A spraying drone's front electronics tray needs a lid that also carries two satellite antennas. Datum: x forward from the drone's centre, y left, z up from the lid's seat, in mm.
- Tray rim, half outline: (98.5, 190), (184, 196), (206.5, 152), (204, 98.5), (228, 47), mirrored.
- A foam seal 3 thick lies under the lid and must end up 2 thick.
- M3 threads in the rim at (104, ±45), (104, ±165), (186, ±180), (200, ±134), (218, ±54).
- Antennas of 45 g at (160, ±164): two M3 each at ±16 in x, and a lead 16 inboard that needs an 11 mm hole. Their round feet, 52 across, cover these holes and are sealed to the lid with neutral silicone.
- Tank behind at x 96; the front rotor's disc begins at x 269.
- Stay below z 50, to leave the antennas a free sky.
- Sun, rain, spray chemicals and daily hosing.
- 20,000 a year.

The lid sits in the sun all its life, so I mould it in ASA, which weathers better than ABS. Roof and rim are about 2 mm thick.

A flat sheet almost 400 mm wide would drum in the rotors' wash. The middle therefore rises into a hump, 35 mm above the seat, which stiffens the roof and stays under the height limit. Four low ribs stand on each of its flanks. The two flat shoulders beside it take the antennas, with their screw and lead holes.

The seal needs an even squeeze, however hard the screws are turned. Each of the ten screws runs through an 8.8 mm pillar with a 4.4 mm hole, wide enough for a steel sleeve that stops on the tray's rim. With the 7 mm rim and 2 mm of squeezed foam, the sleeve is 9 mm long. The outline follows the tray's and ends at x 228, 41 mm short of the rotor's disc. All walls draw upward, so the tool needs no slides.

CAD program (CadQuery, mm):

```python
"""Canopy."""

import math
import cadquery as cq

BOTH = (1, -1)
COVER_WALL = 2
LIMITER_D = 4
FRONT_TOP = [(98.5, 190, 12), (184, 196, 28), (206.5, 152, 14), (204, 98.5, 47), (228, 47, 15)]
CANOPY_SCREWS = [(104.2, 165), (104.2, 45), (199.6, 134), (218.5, 54), (186, 180)]  # the last holds the outer front corner down
CANOPY_H = 7
ANTENNA_AT = (160, 164)
ANTENNA_BOLT = 16
ANTENNA_LEAD = -16
HUMP_ROWS = [(6, 110, 223, 138, 128, 86), (14, 111, 221, 112, 100, 72), (19, 112, 219, 88, 76, 58), (31, 115, 208, 74, 62, 48), (35, 122, 190, 64, 53, 41)]  # z, from x, to x, half widths from the back to the nose
LOUVRES = (128, 140, 152, 164)
Z = cq.Vector(0, 0, 1)


def tan(degrees):
    return math.tan(math.radians(degrees))


def whole(half):
    """Corners of the left half, and their mirror image."""
    return half + [(x, -y, r) for x, y, r in reversed(half)]


def outline(corners, z, inset=0.0):
    """A wire at height z through the corners, each rounded by its radius, with every side moved in by inset."""
    points = [cq.Vector(x, y, 0) for x, y, _ in corners]
    hand = sum(a.cross(b).z for a, b in zip(points, points[1:] + points[:1]))
    if hand < 0:
        return outline(corners[::-1], z, inset)
    path = cq.Workplane("XY", origin=(0, 0, z))
    for k, (_, _, radius) in enumerate(corners):
        a = (points[k] - points[k - 1]).normalized()
        b = (points[(k + 1) % len(points)] - points[k]).normalized()
        at = points[k] + Z.cross(a + b) * (inset / (1 + a.dot(b)))
        turn = math.atan2(a.cross(b).z, a.dot(b))
        r = max(radius - math.copysign(1, turn) * inset, 0.4) if radius else 0
        back = r * math.tan(abs(turn) / 2)
        start = at - a * back
        path = path.lineTo(start.x, start.y) if k else path.moveTo(start.x, start.y)
        if r:
            middle = at + (b - a).normalized() * (r / math.cos(turn / 2) - r)
            end = at + b * back
            path = path.threePointArc((middle.x, middle.y), (end.x, end.y))
    return path.close().val()


def blend(rows):
    """A loft through rows (height, corners, inset)."""
    wires = [outline(corners, z, inset) for z, corners, inset in rows]
    return cq.Workplane(obj=cq.Solid.makeLoft(wires, True))


def boss(x, y, d, z0, z1, draft=0.0):
    """A round boss or pocket, d across at z0, that narrows by the draft angle."""
    return (
        cq.Workplane("XZ", origin=(x, y, 0))
        .polyline([(0, z0), (d / 2, z0), (d / 2 - abs(z1 - z0) * tan(draft), z1), (0, z1)])
        .close()
        .revolve(360, (0, 0, 0), (0, 1, 0))
    )


def mirrored(points):
    return [(x, s * y) for x, y in points for s in BOTH]


def hump(wall):
    """The raised middle of the canopy, or the room under it."""
    rows = [(z - wall * (0.8 if z < HUMP_ROWS[-1][0] else 1), whole([(x0, back, 10), (x1 - 33, flank, 14), (x1 - 27, cheek, 0), (x1, cheek - 50 + z * 0.75, 12)]), wall * 0.8)
            for z, x0, x1, back, flank, cheek in HUMP_ROWS]
    return blend(rows)


plan = whole(FRONT_TOP)
canopy = blend([(0, plan, 0), (CANOPY_H - 1, plan, 0.2), (CANOPY_H, plan, 1.4)]).union(hump(0))
for x in LOUVRES:
    louvre = (
        cq.Workplane("XY", origin=(x, 0, 15))
        .rect(2, 2 * (118 - x / 5))
        .workplane(offset=16)
        .rect(1.2, 2 * (98 - x / 5))
        .loft(ruled=True)
    )
    canopy = canopy.union(louvre)

# the room under the roof
roof = CANOPY_H - COVER_WALL
canopy = canopy.cut(blend([(0, plan, COVER_WALL), (roof, plan, COVER_WALL + roof * tan(3))]))
canopy = canopy.cut(hump(COVER_WALL))

# pillars under the roof, with their holes
for x, y in mirrored(CANOPY_SCREWS):
    canopy = canopy.union(boss(x, y, 8.8, CANOPY_H - 1, 0, 1))
    canopy = canopy.cut(boss(x, y, LIMITER_D + 0.4, CANOPY_H, 0, 1))

# antenna bolts and leads
x, y = ANTENNA_AT
for s in BOTH:
    for dx, dy, d in ((-ANTENNA_BOLT, 0, 3.5), (ANTENNA_BOLT, 0, 3.5), (0, ANTENNA_LEAD, 11)):
        canopy = canopy.cut(boss(x + dx, s * (y + dy), d, CANOPY_H, CANOPY_H - COVER_WALL, 2))

result = canopy
```
